Inside a breaker's spring mechanism, a pair of links pushes this crank round by 40°, and so turns the shaft that closes the contacts.

- Shaft: hexagon, 22 mm across flats, with one flat facing the link pin. The crank must not creep along it.
- Link pin: 10 mm, 55 mm from the shaft's axis. The links run outside the crank, 21 mm apart.
- Torque up to an estimated 75 N m.
- Stops: two fixed 16 mm pillars, each centred 19 mm from the crank's centre line as it arrives. The open one stands 30 mm out, on the anticlockwise side. The closed one stands 55 mm out, on the clockwise side.
- Beside the arm, keep within 27 mm of the shaft's axis, to clear the open stop.
- An 8 mm interlock pin stands on the centre line, 34 mm out, pointing forward.
- 10,000 operations in dry gas; 1,200 cranks a year.

Both stops fix the arm's flanks at 19 - 8 = 11 mm from the centre line. So the arm is 22 mm wide with parallel sides, and its end is rounded about the link pin.

The hub is 42 mm across. That leaves about 8 mm of metal outside the hexagon's corners and stays well inside the 27 mm allowed. The whole crank is 20.5 mm thick, for 0.5 mm of play between the links.

Bending is greatest where the arm leaves the hub: 75 N m / 55 mm x 34 mm = 46 N m. On 20.5 x 22²/6 = 1,654 mm³ that is 28 N/mm², which is light for cast steel.

Investment casting gives hub, arm and a 20 mm cored hole in one piece. Machining is left for what must fit: the hexagon is broached to 22.15 mm, the link pin's hole bored to 10 mm, and the interlock pin's to 7.96 mm for a press fit. An M6 set screw opposite the arm bears on a flat of the shaft and stops the crank from creeping.

One flat of the hexagonal hole faces the link pin, as the shaft's does. With a corner there, the crank would sit 30° out of place and the set screw would meet an edge.

The model, in CadQuery:

```python
"""Output crank."""

import cadquery as cq

PIN_D = 10
LEVER_WIDE = 20.5
CRANK_HUB = 21
HEX = 22
PRESS = 0.04
HEX_HOLE = HEX + 0.15
DOWEL = 8
OUTPUT_R = 55
OUTPUT_NOSE = 11
LOCK_PIN_R = 34

arm = (
    cq.Workplane("XY")
    .center(OUTPUT_R / 2, 0)
    .slot2D(OUTPUT_R + 2 * OUTPUT_NOSE, 2 * OUTPUT_NOSE)
    .extrude(LEVER_WIDE / 2, both=True)
)

# hub and arm as one, with the inside corners rounded
part = (
    cq.Workplane("XY")
    .circle(CRANK_HUB)
    .extrude(LEVER_WIDE / 2, both=True)
    .union(arm)
    .edges("|Z")
    .edges("<X")
    .fillet(3)
)

# A hexagonal hole; one flat looks toward +X, as the shaft's does.
flat = HEX_HOLE / 2  # from the axis
half_side = flat / 3**0.5
broach = (
    cq.Workplane("XY")
    .polyline(
        [
            (flat, -half_side),
            (flat, half_side),
            (0, 2 * half_side),
            (-flat, half_side),
            (-flat, -half_side),
            (0, -2 * half_side),
        ]
    )
    .close()
    .extrude(LEVER_WIDE, both=True)
    .edges("|Z")
    .fillet(0.5)
)
set_screw = cq.Workplane("YZ").circle(6 / 2).extrude(-(CRANK_HUB + 1))
part = part.cut(broach).cut(set_screw)

part = (
    part.faces(">Z")
    .workplane(origin=(0, 0, 0))
    .pushPoints([(OUTPUT_R, 0)])
    .hole(PIN_D)
    .faces(">Z")
    .workplane(origin=(0, 0, 0))
    .pushPoints([(LOCK_PIN_R, 0)])
    .hole(DOWEL - PRESS)
)

result = part
```
